A toy quadcopter's black ABS canopy has a moulding scar on its crown. A coloured trim panel must hide it and carry a tail fin that shows the pilot the heading.

Datum: middle of the aircraft at the shell seam; y runs aft, z up.
- Height of the canopy's skin on the centreline, carried across the flat named below as if it were not sunk: 20.8 mm at y −7, 20.9 at 8, 19.4 at 22, 16.8 at 34, 13.8 at 44, 10.8 at 52. The panel follows this skin.
- The scar is at y 2, on a flat at z 20.6, sunk 0.5 mm below the skin there. The flat runs from about y −10.5 to 13 and reaches up to 8.7 mm to each side; the panel must cover it. It needs 0.6 mm of room above that flat.
- Two 2 mm holes in the canopy at y −6 and y 9, open down to z 17 or lower.
- The canopy ends at y 52.6 in a concave arc of 24.9 mm radius; the panel ends flush with it.
- The fin stands at least 6 mm above the skin near y 43.
- No flight load; it must stay on in crashes.
- 100,000 a year.

The panel is moulded in ABS, so that it cements to the ABS canopy and takes its colour in the material.

Its underside follows the canopy at a distance of 0.1 mm, which is the cement's gap. Over the sunk flat that makes 0.5 + 0.1 = 0.6 mm of room for the scar. The panel is 1.1 mm thick and runs from y −13 to the tail, where it is cut to the same arc as the canopy.

Two pegs of 1.9 mm enter the 2 mm holes. They place the panel while the cement sets, and they take sideways knocks. Their ends are chamfered by 0.3 mm to find the holes.

The fin grows out of the panel from y 15 and is highest just behind y 39, at z 22.3. At y 43 it still stands almost 8 mm above the skin. It is hollow and open below, with walls near 1.1 mm like the panel's. A solid wedge would sink as it cools and add mass high up.

CAD program (build123d, mm):

```python
"""Spine."""

import functools
import math
from build123d import *

DRAFT = 1
SKIRT = 0.5  # the skins run this far past the seam before they are trimmed
HULL = [(-59.2, 0, 0, 0), (-57.4, 8, 4, 3.6), (-52.6, 14.1, 8.1, 6.7), (-45, 20.7, 12.4, 9), (-35, 25.8, 16.3, 10.4),
        (-22, 29, 19.6, 11), (-7, 30.2, 21.3, 11), (8, 29.6, 21.4, 11), (22, 27.4, 19.9, 11), (34, 24.8, 17.3, 11),
        (44, 22.4, 14.3, 10.4), (52, 20.4, 11.3, 9.6), (59, 18.8, 8.4, 8.8)]
FULLNESS = {1: 2.4, -1: 3}  # of the sections above and below the seam; 2 is an ellipse
TAIL_Y, LOBE_X, LOBE_R, HOLLOW_R = 52.6, 15.3, 4.4, 24.9
SPINE = [(10.2, -10), (8.5, 15), (7.6, 56)]  # its edge: half width, y
SPINE_FRONT = -13
FIN_Y, FIN_W, FIN_TOP = (15, 39, 47.5), (8.4, 8.6, 3.6), (21.5, 21.9)
SPINE_WALL, SPINE_GLUE, SPINE_PEGS, SPINE_PEG_D = 1.1, 0.1, (-6, 9), 2


def lean(height, angle=DRAFT):
    return abs(height) * math.tan(math.radians(angle))


def polar(r, angle):
    return r * math.cos(math.radians(angle)), r * math.sin(math.radians(angle))


def post(at, z0, z1, d, draft=DRAFT):
    """A round post or hole, d across at z0, that narrows toward z1."""
    base = Plane((*at, z0), z_dir=(0, 0, z1 - z0))
    if not draft:
        return Solid.make_cylinder(d / 2, abs(z1 - z0), base)
    return Solid.make_cone(d / 2, d / 2 - lean(z1 - z0, draft), abs(z1 - z0), base)


def fair(rows, start=None):
    """The cubic spline through rows of numbers, as a function of the row's number; start sets some columns' first slopes."""
    last, columns = len(rows) - 1, []
    for k, p in enumerate(zip(*rows)):
        m = [0.0] * len(p)
        for _ in range(40):
            m[0] = (start or {}).get(k, (3 * (p[1] - p[0]) - m[1]) / 2)
            for i in range(1, last):
                m[i] = (3 * (p[i + 1] - p[i - 1]) - m[i - 1] - m[i + 1]) / 4
            m[last] = (3 * (p[last] - p[last - 1]) - m[last - 1]) / 2
        columns.append((p, m))

    def at(s):
        i = min(max(int(s), 0), last - 1)
        t = s - i
        return [(1 + 2 * t) * (1 - t) ** 2 * p[i] + t * (1 - t) ** 2 * m[i] + t * t * (3 - 2 * t) * p[i + 1] + t * t * (t - 1) * m[i + 1] for p, m in columns]
    return at


def normal(surface, s, t, step=0.001):
    return (surface(s + step, t) - surface(s - step, t)).cross(surface(s, t + step) - surface(s, t - step)).normalized()


def spline(points):
    return Edge.make_spline(points, parameters=list(range(len(points))))


def dome_surface(side):
    row, n = fair(HULL, {0: 0}), FULLNESS[side]

    def surface(s, t):
        y, half, high, deep = row(s)
        high = high if side > 0 else deep
        c, z = math.cos(t), math.sin(t)
        r = (abs(c) ** n + abs(z) ** n) ** (-1 / n)
        return Vector((half - lean(high * r * z, 2)) * r * c, y, high * r * z - SKIRT)
    return surface


@functools.cache
def dome(inset, side=1):
    """Canopy or belly, lofted from the nose to past the tail."""
    surface = dome_surface(side)
    stations = [0.4, 0.6, 0.8, 1, 1.33, 1.67, *(k / 2 for k in range(4, 2 * len(HULL) - 1))]
    sections = []
    for s in stations:
        points = [surface(s, t) - normal(surface, s, t) * inset for t in (k * math.pi / 16 for k in range(17))]
        points[0].Z = points[-1].Z = -SKIRT
        if s in (stations[0], stations[-1]):
            points = [Vector(p.X, points[8].Y, p.Z) for p in points]
        sections.append(Wire([spline(points), Edge.make_line(points[-1], points[0])]))
    solid = Solid.make_loft(sections)
    return solid if side > 0 else solid.mirror(Plane.XY)


def tail_trim(inset, side=1):
    """All that lies ahead of the tail's two lobes."""
    def outline(z):
        less = inset + lean(z, 2) * (1 if z * side > 0 else -1)
        hollow, lobe = Vector(0, TAIL_Y + HOLLOW_R, z), Vector(LOBE_X, TAIL_Y, z)
        meet = lobe + (hollow - lobe).normalized() * (LOBE_R - less)
        crown, leave = (lobe + Vector(polar(LOBE_R - less, a)) for a in (80, 25))
        wide = leave + Vector(polar(60, -65))
        left = lambda p: Vector(-p.X, p.Y, z)
        ahead = [leave, wide, Vector(wide.X, -70, z), Vector(-wide.X, -70, z), left(wide), left(leave)]
        return Wire([Edge.make_three_point_arc(left(meet), (0, TAIL_Y - less, z), meet), Edge.make_three_point_arc(meet, crown, leave),
                     *(Edge.make_line(a, b) for a, b in zip(ahead, ahead[1:])), Edge.make_three_point_arc(left(leave), left(crown), left(meet))])
    return Solid.make_loft([outline(-2 * side), outline(26 * side)], ruled=True)


def fin(inset):
    """The wedge that rises out of the spine and ends in a knob."""
    (front, knee, rear), (w_front, w_base, w_top), (z_front, z_top) = FIN_Y, FIN_W, FIN_TOP
    sections = []
    for y, base, top, high, low in ((front, w_front + 3, w_front - 1.6, z_front, 17), (knee, w_base + 2.4, w_top, z_top, 14),
                                    (knee + 1 + inset / 2, w_base + 2.4, w_top + 0.5, z_top + 0.4, 13.5), (knee + 4 - inset / 3, w_base + 1.2, w_top + 1, z_top + 0.1, 12),
                                    (rear - 1.5 - inset * 0.8, w_base - 1.2, w_top + 0.7, z_top - 1.2 + inset / 2, 11), (rear - inset, w_base - 3, w_top - 0.2, z_top - 4, 11),
                                    (rear + 0.6 - inset, w_base - 4, w_top - 0.4, 13.4, 11)):
        a, b, z = base / 2 - 1.1 * inset, top / 2 - 0.7 * inset, high - inset
        section = Face(Wire.make_polygon([(-a, y, low), (a, y, low), (b, y, z), (-b, y, z)]))
        sections.append(section.fillet_2d(1.1 - 0.8 * inset, section.vertices().sort_by(Axis.Z)[-2:]).outer_wire())
    return Solid.make_loft(sections, ruled=True)


@functools.cache
def make_spine():
    with BuildPart() as panel:
        with BuildSketch(Plane.XY.offset(5)):
            with BuildLine():
                ThreePointArc(*SPINE)
                ThreePointArc(*((-x, y) for x, y in SPINE))
                Line(SPINE[2], (-SPINE[2][0], SPINE[2][1]))
                ThreePointArc(SPINE[0], (0, SPINE_FRONT), (-SPINE[0][0], SPINE[0][1]))
            make_face()
        extrude(amount=20)
        add(tail_trim(0), mode=Mode.INTERSECT)
        add(dome(-SPINE_GLUE - SPINE_WALL), mode=Mode.INTERSECT)
    with BuildPart() as part:
        add([panel.part, fin(0)])
        add(dome(-SPINE_GLUE), mode=Mode.SUBTRACT)
        add(fin(SPINE_WALL), mode=Mode.SUBTRACT)
        for y in SPINE_PEGS:
            add(post((0, y), 17.5, 21.3, SPINE_PEG_D - SPINE_GLUE, 0))
            chamfer(part.edges().filter_by(GeomType.CIRCLE).filter_by_position(Axis.Z, 17.4, 17.6).sort_by_distance((0, y, 17.5))[0], 0.3)
    return part.part


result = make_spine()
```
